When the heavy bow of a band saw is lifted upright, a striker on it pushes this plunger into the frame, against a spring and finally a buffer. Measured inward from the mouth of its greased 25 mm bore, the striker first touches it at −83 mm and pushes it 63 mm; the striker's nose is 30 wide, and its contact wanders from 4.9 mm above the axis to 4.4 mm below it, with up to 1.2 kN. A polyurethane ring, 24.5 × 34 × 12, must land on the mouth at the end of the stroke. The spring, 24 outside, bears on the plunger's inner end at +50, where a 12 mm bolt with an M10 thread 14 long is also screwed in. An M6 screw through the bore's wall at +40, its tip 3 mm inside the bore, keeps the plunger in and from turning. One goes into each of 1,500 saws a year.

The striker rubs across the head under load, so I take C45, turned from bar and blackened, with the slot milled afterwards.

The head is a flat disc of 34 mm. It is wide enough for the 30 mm nose and backs the whole buffer ring, which sits behind it on the shank. The head is 8 thick, which puts the ring's front 63 mm from the mouth, equal to the stroke.

The shank is 24.9 in the 25 bore. At rest 50 mm of it is guided, twice its diameter, and the guided length grows as it goes in; this copes with the off-centre push.

The screw runs in a slot 6.4 wide and 3.5 deep. Its centres lie 69.3 apart: the stroke plus 6 mm that the buffer may give, so the buffer takes the blow and not the screw. The M10 hole is 20 deep and passes under the slot with 4 mm of steel between them.

The part in CadQuery (millimetres):

```python
"""Plunger. Its axis is z, which runs inward; with the plunger at rest, the bore's mouth lies at z = 66."""

import cadquery as cq

PLAY = 0.05
PLUNGER_RIB_R = 23
PLUNGER_STROKE = 63.3
PLUNGER_D = 25
PLUNGER_Z = (-17, 116)
BUFFER_D = 34
BUFFER_Z = -9
BUFFER_T = 12
PLUNGER_SCREW, PLUNGER_SLOT = (PLUNGER_RIB_R - 1.5, 0, 106), (6.4, 3.5)  # the screw's seat; width and depth of its slot
LIFT_BOLT_THREAD = 14


def stepped(start, *steps, ease=0.5):
    """The profile of a shaft from start through steps (diameter, end), chamfered at both ends."""
    corners, z = [], start
    for diameter, end in steps:
        corners, z = corners + [(diameter / 2, z), (diameter / 2, end)], end
    first, last = corners[0][0], corners[-1][0]
    return [(0, start), (first - ease, start), (first, start + ease), *corners[1:-1], (last, z - ease), (last - ease, z), (0, z)]


def plunger_slot():
    """Its end lies on the screw that keeps the plunger in; it is longer than the stroke by what the buffer gives."""
    end = PLUNGER_SCREW[2] - (PLUNGER_SLOT[0] - 6) / 2
    length = PLUNGER_STROKE + BUFFER_T / 2
    floor = PLUNGER_D / 2 - PLUNGER_SLOT[1]
    return (
        cq.Workplane("YZ", origin=(floor, 0, end - length / 2))
        .slot2D(length + PLUNGER_SLOT[0], PLUNGER_SLOT[0], 90)
        .extrude(PLUNGER_D - floor)
    )


head, end = PLUNGER_Z
plunger = (
    cq.Workplane("XZ")
    .polyline(stepped(head, (BUFFER_D, BUFFER_Z), (PLUNGER_D - 2 * PLAY, end), ease=1))
    .close()
    .revolve(360, (0, 0), (0, 1))
    .faces(">Z")
    .workplane(origin=(0, 0, end))
    .hole(10, LIFT_BOLT_THREAD + 6)
    .cut(plunger_slot())
)

result = plunger
```
